- The gripping surface of a prosthetic fingertip, for small tools and wet objects.
- Covers the palm side of a hard nylon shell, about 16 mm wide, up to a seam near the level of the end joint. The shell can be shaped to hold it.
- Datum: end-joint axis, X to the tip. From X = 12.8 to 15.1 the shell has an open slot, 4.1 mm wide, through which a screw was dropped in. The screw head reaches 1.9 mm below the axis. The pad must keep the screw from falling out.
- The screw's key comes in from the tip along the X axis, through a 2 mm bore that the pad must leave open. At the rear the pad must clear the finger's middle segment, which swings about the end joint; its metal link is 8 mm wide.
- 30 N pinch, 250,000 times; -17 to 48 °C; oil and water.
- 800 a year.

Grip in the wet and softness at -17 °C both point to silicone. It is pressed between a cavity that forms the tread and a core with the shell's shape. Oil is its weak point: common silicone swells and softens in mineral oil, and the end joint beside the pad runs in it, so a pad of common silicone misses the need. Pad and adhesive must be fluorosilicone, the pad in a tear-resistant grade; it withstands oil and stays soft in the cold. Until then an oily pad must be washed soon, and replaced if it has swollen.

The pad is 1.8 mm thick, enough to give under a pinch without letting the object roll. Seven grooves cross it, 1.2 mm wide, 0.5 mm deep and 2.8 mm apart, so that water can leave the contact.

Common glue holds poorly on silicone, so the shape does part of the work. Along the seam the rim is 0.5 mm thicker over a height of 1.2 mm, and it snaps into an undercut in the shell. Silicone adhesive beds it there.

On the inside a plug of 2.3 x 4.1 mm fills the screw's slot and ends 0.4 mm below the head. The screw can turn but not drop out.

The model, in FreeCAD:

```python
"""Tip pad."""

import math
import FreeCAD as App
import Part
from FreeCAD import Vector


def turn(degrees):
    return complex(math.cos(math.radians(degrees)), math.sin(math.radians(degrees)))


def angle(p):
    return math.degrees(math.atan2(p.imag, p.real))


def xy(p):
    return Vector(p.real, p.imag, 0)


SIDE_PLAY = 0.1
MIDDLE_HALF = 4
SPIGOT_L = 11.4
PRINT_GAP = 0.3
GROOVE_W = 1.2
GROOVE_DEEP = 0.5
GROOVE_PITCH = 2.8
TIP_ROWS = [(-8, -7.6, 7.6, -4.4, 7.6, (2.7, 2.4), -1.6), (-1, -8.1, 8.1, -6, 8, (2.7, 2.4), -1.6), (20, -7.9, 7.9, -7.7, 7.3, (2.3, 2.4), -1.6)]
TIP_END = (13, "dome")
PAD_T = 1.8
PAD_GROOVES = 7
PAD_LIP, PAD_LIP_W, PAD_PLUG = 0.5, 1.2, -2.3  # the pad's rim keys into an undercut, and its plug shuts the screw in
PAD_LINE = [(-9, 0.6), (0, -0.5), (6, 0.2), (13, 0.1), (23, 1.2)]
TIP_WALL = 1.4
TIP_HEAD = 4.1
TIP_HEAD_L = 2.3
KEY_PORT = 2


def belt(*wheels):
    """The outline of a belt run anticlockwise round (centre, radius); a negative radius is a hollow, 0 a corner."""
    ways = [turn(angle(q - p) + math.degrees(math.asin((r - s) / abs(q - p)))) for (p, r), (q, s) in zip(wheels, wheels[1:] + wheels[:1])]
    edges = []
    for k, (centre, r) in enumerate(wheels):
        before, after, (onward, s) = ways[k - 1], ways[k], wheels[(k + 1) % len(wheels)]
        start, end = centre - 1j * r * before, centre - 1j * r * after
        if abs(end - start) > 1e-6:
            sweep = math.copysign((math.copysign(1, r) * angle(after / before)) % 360, r)
            edges.append(Part.Arc(xy(start), xy(centre + (start - centre) * turn(sweep / 2)), xy(end)).toShape())
        edges.append(Part.makeLine(xy(end), xy(onward - 1j * s * after)))
    return Part.Face(Part.Wire(edges))


def corner_wheels(*corners):
    """The wheels that round a polygon through (x, y) or (x, y, radius), anticlockwise."""
    points = [complex(c[0], c[1]) for c in corners]
    rings = list(zip(points[-1:] + points[:-1], points, points[1:] + points[:1], [c[2] if len(c) > 2 else 0 for c in corners]))
    if sum((a.conjugate() * p).imag for a, p, _, _ in rings) < 0:
        rings = [(b, p, a, r) for a, p, b, r in rings[::-1]]
    wheels = []
    for a, p, b, r in rings:
        bend = angle((b - p) / (p - a))
        r = math.copysign(r, bend)
        wheels.append((p + 1j * r * turn(angle(p - a) + bend / 2) / math.cos(math.radians(bend / 2)), r))
    return wheels


def rounded_polygon(*corners):
    return belt(*corner_wheels(*corners))


def across(face, half):
    """A side view, extruded to both sides of the middle plane."""
    return face.translated(Vector(0, 0, -half)).extrude(Vector(0, 0, 2 * half))


def spline_poles(points, first, last):
    """The poles of the cubic spline through points at parameters 0, 1, 2..., with the given end derivatives."""
    n = len(points) - 1
    poles = [points[0], points[0] + first * (1 / 3), *points[1:-1], points[-1] - last * (1 / 3), points[-1]]
    for _ in range(40):
        for k in range(1, n):
            a = 1 / 4 if k == 1 else 1 / 6
            c = 1 / 4 if k == n - 1 else 1 / 6
            poles[k + 1] = (points[k] - poles[k] * a - poles[k + 2] * c) * (1 / (1 - a - c))
    return poles


def section(x, y0, y1, z0, z1, n, mid):
    """The outline across X at x: y0 to y1 wide at height mid, z0 to z1 high; n: 2 an ellipse, 3 full, (above, below)."""
    y, half, edges = (y0 + y1) / 2, (y1 - y0) / 2, []
    for high, power, order in zip((z1 - mid, z0 - mid), n, (1, -1)):
        turns = [k * math.pi / 400 for k in range(401)]
        rise = [abs(math.sin(t)) ** (2 / power) if 0 < k < 400 else 0 for k, t in enumerate(turns)]
        fine = [Vector(x, y + half * math.copysign(abs(math.cos(t)) ** (2 / power), math.cos(t)), mid + high * r) for t, r in zip(turns, rise)]
        run = [0.0]
        for a, b in zip(fine, fine[1:]):
            run.append(run[-1] + (b - a).Length)
        points = [fine[0]]
        for k in range(1, 12):
            s = run[-1] * k / 12
            i = max(j for j in range(400) if run[j] <= s)
            points.append(fine[i] + (fine[i + 1] - fine[i]) * ((s - run[i]) / (run[i + 1] - run[i])))
        points.append(fine[-1])
        ways = [Vector(0, 0, math.copysign(run[-1] / 12, way * high)) for way in (1, -1)]
        curve = Part.BSplineCurve()
        curve.buildFromPolesMultsKnots(spline_poles(points, *ways)[::order], [4] + [1] * 11 + [4], [float(k) for k in range(13)], False, 3)
        edges.append(curve.toShape())
    return Part.Wire(edges)


def closed_end(row, depth, how):
    """Rows that close an end over depth: a "dome", or "flat" with an edge of that radius."""
    x, y0, y1, z0, z1, n, mid = row
    y, out = (y0 + y1) / 2, []
    for f in (0.12, 0.2, 0.3, 0.4, 0.5, 0.6, 0.7, 0.8, 0.87, 0.93, 0.97, 0.99, 1):
        k, edge = (f, 0) if how == "dome" else (1, abs(depth) * (1 - f))
        out.append((x + depth * (1 - math.sqrt(1 - f * f)), y + (y0 - y) * k + edge, y + (y1 - y) * k - edge, mid + (z0 - mid) * k + edge, mid + (z1 - mid) * k - edge, n, mid))
    # from the full section to the tip
    return out


def even(rows, count=22):
    """Rows at even steps, on curves that pass through the given ones and never overshoot them."""
    flat = [(*r[:5], *r[5], r[6]) for r in rows]
    steps = [math.hypot(b[0] - a[0], max(abs(v - u) for u, v in zip(a[1:5], b[1:5]))) for a, b in zip(flat, flat[1:])]
    rates = [[(v - u) / h for u, v in zip(a, b)] for a, b, h in zip(flat, flat[1:], steps)]
    slopes = [rates[0], *([2 * p * q / (p + q) if p * q > 0 else 0 for p, q in zip(a, b)] for a, b in zip(rates, rates[1:])), rates[-1]]
    out = []
    for i in range(count):
        s, k = i * sum(steps) / (count - 1), 0
        while k < len(steps) - 1 and s > steps[k]:
            s, k = s - steps[k], k + 1
        t, h = s / steps[k], steps[k]
        r = [(1 + 2 * t) * (1 - t) ** 2 * a + t * (1 - t) ** 2 * h * p + t * t * (3 - 2 * t) * b + t * t * (t - 1) * h * q for a, b, p, q in zip(flat[k], flat[k + 1], slopes[k], slopes[k + 1])]
        out.append((*r[:5], (r[5], r[6]), r[7]))
    return out


def laid(rows, wall=0.0, start=None, end=None):
    """The sections of a body, or of the room that lies wall inside it and runs out past its open ends."""
    if wall:
        near = [(rows[max(k - 1, 0)], rows[min(k + 1, len(rows) - 1)]) for k in range(len(rows))]
        rows = [(r[0], *(r[i] + wall * math.hypot(1, (b[i] - a[i]) / (b[0] - a[0])) * (1 if i % 2 else -1) for i in range(1, 5)), *r[5:]) for r, (a, b) in zip(rows, near)]
    for way, how in ((1, start), (-1, end)):
        first, rest = (rows[0], rows[1:]) if way > 0 else (rows[-1], rows[-2::-1])
        first = (first[0] + way * (wall if how else -min(wall, 1)), *first[1:])
        rows = ((closed_end(first, way * max(how[0] - wall, 1), how[1]) if how else [first]) + rest)[::way]
    return even(rows)


def body(rows, wall=0.0, start=None, end=None, at=App.Placement()):
    """A smooth solid along X through rows (x, y0, y1, z0, z1, n, mid)."""
    loft = Part.makeLoft([section(*r) for r in laid(rows, wall, start, end)], True, False, False, 8)
    return loft.transformed(at.toMatrix())


DORSAL_UP = App.Placement(Vector(0, 0, 0), App.Rotation(Vector(1, 0, 0), -90))


def tip_body(wall=0.0):
    return body(TIP_ROWS, wall, end=TIP_END, at=DORSAL_UP)


def palmar_side(below=0.0):
    """All that lies on the pad's side of the seam."""
    line = [Vector(x, y - below, 0) for x, y in PAD_LINE]
    corners = [line[-1], Vector(line[-1].x, -14, 0), Vector(line[0].x, -14, 0), line[0]]
    seam = Part.BSplineCurve()
    seam.interpolate(line)
    return across(Part.Face(Part.Wire([seam.toShape(), *[Part.makeLine(a, b) for a, b in zip(corners, corners[1:])]])), 12)


def pad_core():
    """What the pad wraps: the cover's belly, the undercut along its rim, and the slot for the plug."""
    slot = Part.makeBox(TIP_HEAD_L, 8, TIP_HEAD, Vector(SPIGOT_L + TIP_WALL, PAD_PLUG - 8, -TIP_HEAD / 2))
    return tip_body(PAD_T + PAD_LIP).fuse(tip_body(PAD_T).common(palmar_side(PAD_LIP_W))).cut(slot)


def tip_reliefs():
    """What the fingertip gives up to the middle segment as it swings, and the port for the key."""
    rear = rounded_polygon((-12, 12), (-3.1, 12), (-3.4, 4.2, 3), (-5.9, 0.6, 4), (-4.8, -3.4, 4), (1.6, -6.6, 3), (1.6, -12), (-12, -12))
    swing = belt((0j, 3.3), (-2.6 + 3.6j, 1), (-12 + 5j, 0), (-12 - 12j, 0), (-1.4 - 12j, 0))
    port = Part.makeCylinder(KEY_PORT / 2, 12, Vector(SPIGOT_L, 0, 0), Vector(1, 0, 0))
    return [across(rear, 10), across(swing, MIDDLE_HALF + SIDE_PLAY + PRINT_GAP), port]


def pad_skin():
    """The fingertip's outer body with the grooves of its tread."""
    grooves = [across(belt((complex(x, -2), GROOVE_W / 2), (complex(x + 2.6, -10), GROOVE_W / 2)), 10) for x in (1.6 + k * GROOVE_PITCH for k in range(PAD_GROOVES))]
    return tip_body().cut(Part.makeCompound(grooves).cut(tip_body(GROOVE_DEEP)))


pad = pad_skin().common(palmar_side())
pad = pad.cut(pad_core())
for relief in tip_reliefs():
    pad = pad.cut(relief)

result = pad
Part.show(result)
```
